This piece covers the back of the thumb's end in a powered therapy glove, and carries the last anchor of an air drive. Measure from the seam where it joins the thumb's root cloth: X = 0 there, with height taken from the skin on the thumb's back. A palm-side piece meets it edge to edge, 12.4 mm below that skin at X = 0 and 9 mm below at the tip. The thumb is 23 mm wide at X = 0, 22 at X = 24 and 20.5 at X = 33. The covering's tip lies at X = 50, 3 mm off centre, away from the index finger. The anchor is centred at X = 22.6, with two stitch rows 8 mm long; it is pushed forward with 22 N and pulled back with 13 N. We need 10,000 a year, for sweaty indoor use.

22 N has to pass from the anchor back to the root seam through cloth that still bends with the thumb. Knit-faced neoprene of 2 mm does this. It is die-cut flat, then set over half a thumb form.

The rear edge keeps the full 27 mm outside width, so the pull is spread to 22 / 27 = 0.8 N per mm. It needs no narrowed tongue: the anchor's first stitch is already 18.6 mm ahead of the seam. The rear edge is cut square to the side seams, and the panel is 49 mm long along them.

Toward the front, the side that faces the index finger draws in more than the other, because the thumb's tip lies 3 mm off centre. A closed dome ends the panel. Under the 13 N pull it bears on the thumb's tip, so the stall can't creep back.

The part in FreeCAD (millimetres):

```python
"""Thumb stall. The brief's X = 0 is X = 39 here, and the skin on the thumb's back lies at Z = 8. Z points out of that back, and Y to the index finger's side."""

import math
import FreeCAD as App
import Part
from FreeCAD import Vector

CLOTH = 2  # faced neoprene and loop fabric
BACK = 10  # the outside of a digit's back above its base line, Z = 0; the thumb's side seams lie 1 to 5 below that line
ROOT = 30  # the stall's mouth, from the first bracket ring
STALL = ([(22, -13.5, 13.5, -15.5, 10, -5), (40, -13.5, 13.5, -15, 10, -4), (53, -13, 13, -14, 10, -3.5), (63, -13, 13, -13.5, 10, -3), (72, -13, 11.5, -11.5, 10, -2)], (89, -3, -1))
FULL = (3.2, 2.3)  # how full a stall's back and palm side are; 2 is an ellipse
DOME = (0.93, 0.8, 0.6, 0.38, 0.14)  # how a stall narrows to its tip
CROSS = 39  # the cross seam that joins the stall's back panel to the cloth behind it, from the first bracket ring
EVEN = [k / 24 for k in range(25)]
FAR = 200  # well outside the glove


def oval(x, y0, y1, z0, z1, mid, full, marks):
    """Points round a section across X, from the palm side over -Y; marks are fractions of a turn."""
    points = []
    for mark in marks[:-1]:
        across, up = -math.sin(2 * math.pi * mark), -math.cos(2 * math.pi * mark)
        n = full[up < 0]
        r = (abs(across) ** n + abs(up) ** n) ** (-1 / n)
        points.append(Vector(x, (y0 + y1 + (y1 - y0) * r * across) / 2, mid + r * up * (z1 - mid if up > 0 else mid - z0)))
    return points


def eased(rings, count):
    """Sections at even steps, on curves that pass through the given ones and never overshoot them."""
    rows = [[v for p in ring for v in (p.x, p.y, p.z)] for ring in rings]
    steps = [math.dist(a, b) for a, b in zip(rows, rows[1:])]
    rates = [[(v - u) / h for u, v in zip(a, b)] for a, b, h in zip(rows, rows[1:], steps)]
    slopes = [rates[0], *([2 * p * q / (p + q) if p * q > 0 else 0 for p, q in zip(a, b)] for a, b in zip(rates, rates[1:])), rates[-1]]
    out = []
    for i in range(count):
        s, k = i * sum(steps) / (count - 1), 0
        while k < len(steps) - 1 and s > steps[k]:
            s, k = s - steps[k], k + 1
        t, h = s / steps[k], steps[k]
        r = [(1 + 2 * t) * (1 - t) ** 2 * a + t * (1 - t) ** 2 * h * p + t * t * (3 - 2 * t) * b + t * t * (t - 1) * h * q for a, b, p, q in zip(rows[k], rows[k + 1], slopes[k], slopes[k + 1])]
        out.append([Vector(*r[j : j + 3]) for j in range(0, len(r), 3)])
    return out


def sections():
    """The sections of the stall."""
    rows, (tip, y, z) = STALL
    x, *last = rows[-1]
    dome = [(x + (tip - x) * math.sqrt(1 - f * f), *(c + (v - c) * f for v, c in zip(last, (y, y, z, z, z)))) for f in DOME]
    return eased([oval(*row, FULL, EVEN) for row in rows + dome], 26)


def loft(rings):
    """A solid through closed splines on those rings of points."""
    wires = []
    for ring in rings:
        line = Part.BSplineCurve()
        line.interpolate(Points=ring, PeriodicFlag=True, Parameters=EVEN)
        wires.append(Part.Wire([line.toShape()]))
    return Part.makeLoft(wires, True, False, False, 8)


def outward(face, point):
    u, v = face.Surface.parameter(point)
    return face.normalAt(u, v).normalize()


def make_stall():
    """The stall's back panel, from the cross seam on. The over-edge seam joins it to the palm panel edge to edge."""
    rings = sections()
    skin = loft(rings)
    outside = max(skin.Faces, key=lambda f: f.Area)
    inner = [[p - outward(outside, p) * CLOTH for p in ring] for ring in rings]
    for k in (0, -1):  # the ends stay flat
        middle = sum(p.x for p in inner[k]) / len(inner[k])
        inner[k] = [Vector(middle, p.y, p.z) for p in inner[k]]

    # the plane in which the stall's two panels meet, from its mouth to its tip; the cross seam is square to it
    rows, (tip, _, z) = STALL
    start = Vector(ROOT, 0, rows[0][-1])
    along = (Vector(tip, 0, z) - start).normalize()
    corner = start + along * (Vector(CROSS, 0, BACK - CLOTH / 2) - start).dot(along)
    panel = Part.makeBox(FAR, FAR, FAR, Vector(0, -FAR / 2, 0))
    panel.rotate(Vector(0, 0, 0), Vector(0, 1, 0), -math.degrees(math.atan2(along.z, along.x)))
    panel.translate(corner)

    return skin.common(panel).cut(loft(inner))


result = make_stall()
Part.show(result)
```
